Please design the lower half of the gearbox that turns a robot vacuum's side brush. Origin: the brush axis at the chassis floor's upper face, z up, gears in a row along x.

- Chassis: a 14.3 mm hole on the axis through the 3 mm floor; screw posts for 2.9 mm screws at (32, ±19), tops at z = 9.5.
- Cover: flat face at z = 12.5, with holes for 2.2 mm screws at x = -18.3 and 63.3.
- Brush gear: tip radius 13.9, z = 2.5 to 5.5, with a 10 mm journal down to z = -3.
- Two gears of tip radius 10.6 on 2 × 12 mm pins: at x = 17.1, z = 2.4 to 8.7, pin from z = 0; at x = 30.9, z = 5.6 to 11.9, pin from z = 1.2.
- Motor pinion and screw heads: within 11 mm of x = 44.7.

The brush runs at 160 rpm, with 0.1 N m at a jam. Hair and grit come from below. Quantity: 200,000 yearly.

This half carries the gear pins and the brush's lower bearing, so one moulding should place them all. I use PC-ABS, injection moulded and parted at the joint with the cover.

The wall is 2 mm thick and follows the gears with 0.7 mm of room at the joint, which keeps the box narrow. Draft and the 1 mm radius at the floor leave 0.4 mm at the brush gear's lower edge. The floor is 2 mm thick too. A 14 mm sleeve goes down through the chassis hole with 0.15 mm of room all round; it centres the box and leaves hair little gap. Its bore is 10.2 mm for the 10 mm journal.

The pins are pressed into 1.98 mm bores with a lead-in. Low bosses round them hold each gear 0.15 mm clear. The bore at x = 17.1 mm goes right through, and the chassis floor keeps its pin in.

At the joint a flange 3 mm thick reaches out to the two posts with 3.2 mm holes. Two small lobes at the ends take the cover's screws in 1.75 mm pilots.

The model, in build123d:

```python
"""Side case. Here z is measured from the ground: the chassis floor's upper face lies at z = 23.5."""

from math import dist, radians, tan
from build123d import *

DRAFT = 1.0
FINE_DRAFT = 0.6
SLOPE = tan(radians(DRAFT))
CLEAR = 3.2
SMALL_PILOT = 1.75
COVE = 1
LEAD_IN = 0.3
WALL = 3
FLANGE_Z = 20.5
FLANGE_TOP = FLANGE_Z + WALL
PINION, FINE_WHEEL, SIDE_WHEEL = (0.6, 12, 0.3), (0.6, 34, -0.3), (0.6, 45, -0.3)
WHEEL_FACE = 2.8
PINION_FACE = 3.5
END_PLAY = 0.15
PIN_SEAT = 1.98
PIN_BOSS = 5
CASE_WALL = 2


def centres(a, b):
    return a[0] * (a[1] + b[1]) / 2


def tip_r(gear):
    return gear[0] * (gear[1] / 2 + 1 + gear[2])


def room_r(gear):
    return tip_r(gear) + 0.7


SIDE_SECOND_U = centres(PINION, SIDE_WHEEL)
SIDE_FIRST_U = SIDE_SECOND_U + centres(PINION, FINE_WHEEL)
SIDE_MOTOR_U = SIDE_FIRST_U + centres(PINION, FINE_WHEEL)
SIDE_SPLIT = 36
SIDE_EARS = [(32, 19), (32, -19)]
SIDE_EAR_Z = 33
SIDE_GEAR_Z, SIDE_SECOND_Z, SIDE_FIRST_Z, SIDE_PIN_Z, SIDE_SHAFT_D = 26, 32.2, 35.4, 24.7, 10
SIDE_SCREWS, SIDE_BOSS = [(-18.3, 0), (SIDE_MOTOR_U + 18.6, 0)], 5  # they close the gear case at both ends


def discs(points, d):
    with BuildSketch() as s:
        with Locations(*points):
            Circle(d / 2)
    return s.sketch


def disc(d, at=(0, 0)):
    return discs([at], d)


def slot(a, b, d):
    with BuildSketch() as s:
        SlotCenterPoint(((a[0] + b[0]) / 2, (a[1] + b[1]) / 2), b, d)
    return s.sketch


def outline(*points):
    """A polygon; a third number at a corner is its radius."""
    area = sum(a[0] * b[1] - a[1] * b[0] for a, b in zip(points, points[1:] + points[:1]))
    with BuildSketch() as s:
        Polygon(*[p[:2] for p in points[::1 if area > 0 else -1]], align=None)
        for p in points:
            if len(p) > 2:
                fillet(s.vertices().sort_by_distance((p[0], p[1], 0))[0], p[2])
    return s.sketch


def lobes(circles, grow=0, waist=0):
    """The outline round a gear train, from (centre, radius) pairs; waist: the radius where two lobes meet."""
    with BuildSketch() as s:
        for at, r in circles:
            with Locations(at):
                Circle(r + grow)
    plan = Sketch([Face(f.outer_wire()) for f in s.faces()])
    waists = [v for v in plan.vertices() if sum(abs(dist((v.X, v.Y), at) - r - grow) < 0.001 for at, r in circles) > 1]
    return Sketch([plan.face().fillet_2d(waist, waists)]) if waist else plan


def pad(sketch, start, end, taper=DRAFT, on=Plane.XY, mode=Mode.ADD, mitred=False, r=0):
    """Extrudes a sketch from one level to another; it narrows toward the end, whose edge has the radius r. Mitred, its inside corners stay sharp."""
    with BuildPart() as feature:
        extrude([f if f.normal_at().Z > 0 else -f for f in sketch.faces()], abs(end - start), taper=0 if mitred else taper)
        if mitred:
            draft(feature.faces().sort_by(Axis.Z)[1:-1], Plane.XY, taper)
        if r:
            fillet(feature.faces().sort_by(Axis.Z)[-1].edges(), r)
    solid = feature.part if end > start else feature.part.mirror(Plane.XY)
    add(solid.moved(Location(on.offset(start))), mode=mode)


def pocket(sketch, start, end, taper=DRAFT, on=Plane.XY, mitred=False, r=0):
    pad(sketch, start, end, taper, on, Mode.SUBTRACT, mitred, r)


def bore(points, d, start, end, on=Plane.XY):
    pocket(discs(points, d), start, end, 0, on)


def turned(points, on=Plane.XY, mode=Mode.ADD):
    """Revolves a profile of (radius, height) points about the plane's normal."""
    with BuildPart() as feature:
        revolve(Plane.XZ * outline(*points), Axis.Z)
    add(feature.part.moved(Location(on)), mode=mode)


def boss(at, d, floor, top, on=Plane.XY):
    """A round boss of diameter d, with a radius at its root if it is high enough for one."""
    high, sunk = abs(top - floor), floor + (0.5 if top < floor else -0.5)
    foot = [(d / 2 + COVE + 0.1, sunk), (d / 2 + COVE + 0.1, floor), (d / 2, floor, COVE)] if high > 2 * COVE else [(d / 2, sunk), (d / 2, floor)]
    turned([(0, sunk), *foot, (d / 2 - high * SLOPE, top), (0, top)], on.shift_origin(on.from_local_coords(at)))


def seat(at, d, mouth, end, land, on=Plane.XY):
    """A bore that is true over its last `land` and opens toward its mouth, as a lead-in and for draft."""
    run = abs(end - mouth) - land
    bore([at], d, mouth, end, on)
    pocket(disc(d + 2 * run * tan(radians(FINE_DRAFT)) + 0.01, at), mouth, mouth + (run if end > mouth else -run), FINE_DRAFT, on)


def lead_in(points, d, mouth, way, on=Plane.XY):
    """The chamfer at the mouth of bores that run toward `way`."""
    pocket(discs(points, d + 2 * LEAD_IN), mouth, mouth + way * (LEAD_IN + 0.1), 45, on)


def side_room():
    return [((0, 0), room_r(SIDE_WHEEL))] + [((u, 0), room_r(FINE_WHEEL)) for u in (SIDE_SECOND_U, SIDE_FIRST_U)] + [((SIDE_MOTOR_U, 0), 11.7)]


def side_flange():
    with BuildSketch() as s:
        add(lobes(side_room(), CASE_WALL, COVE))
        add(slot(*SIDE_EARS, 9))
        add(slot(*SIDE_SCREWS, SIDE_BOSS))
    return s.sketch


def side_pins():
    """Each gear's pin, the top of the gear and the foot of the pin."""
    return [((SIDE_SECOND_U, 0), SIDE_SECOND_Z, FLANGE_TOP), ((SIDE_FIRST_U, 0), SIDE_FIRST_Z, SIDE_PIN_Z)]


floor = FLANGE_TOP + CASE_WALL
with BuildPart() as p:
    pad(side_flange(), SIDE_SPLIT, SIDE_EAR_Z, 0)
    pad(lobes(side_room(), CASE_WALL - 0.05, COVE), SIDE_EAR_Z, FLANGE_TOP, mitred=True)
    pad(discs(SIDE_SCREWS, SIDE_BOSS - 0.1), SIDE_EAR_Z, SIDE_EAR_Z - 2)
    pocket(lobes(side_room(), 0, COVE), SIDE_SPLIT, floor, mitred=True, r=COVE)
    pad(disc(SIDE_SHAFT_D + 4), FLANGE_TOP, FLANGE_Z + 0.3)
    pad(disc(SIDE_SHAFT_D + 4), floor, SIDE_GEAR_Z - END_PLAY)
    seat((0, 0), SIDE_SHAFT_D + 0.2, SIDE_GEAR_Z, FLANGE_Z, 2.9)
    for at, top, foot in side_pins():
        boss(at, PIN_BOSS, floor, top - WHEEL_FACE - PINION_FACE - END_PLAY)
        bore([at], PIN_SEAT, foot, top)
        lead_in([at], PIN_SEAT, top - WHEEL_FACE - PINION_FACE - END_PLAY, -1)
    pocket(discs(SIDE_SCREWS, SMALL_PILOT), SIDE_SPLIT, SIDE_EAR_Z - 2, FINE_DRAFT)
    bore(SIDE_EARS, CLEAR, SIDE_EAR_Z, SIDE_SPLIT)

result = p.part
```
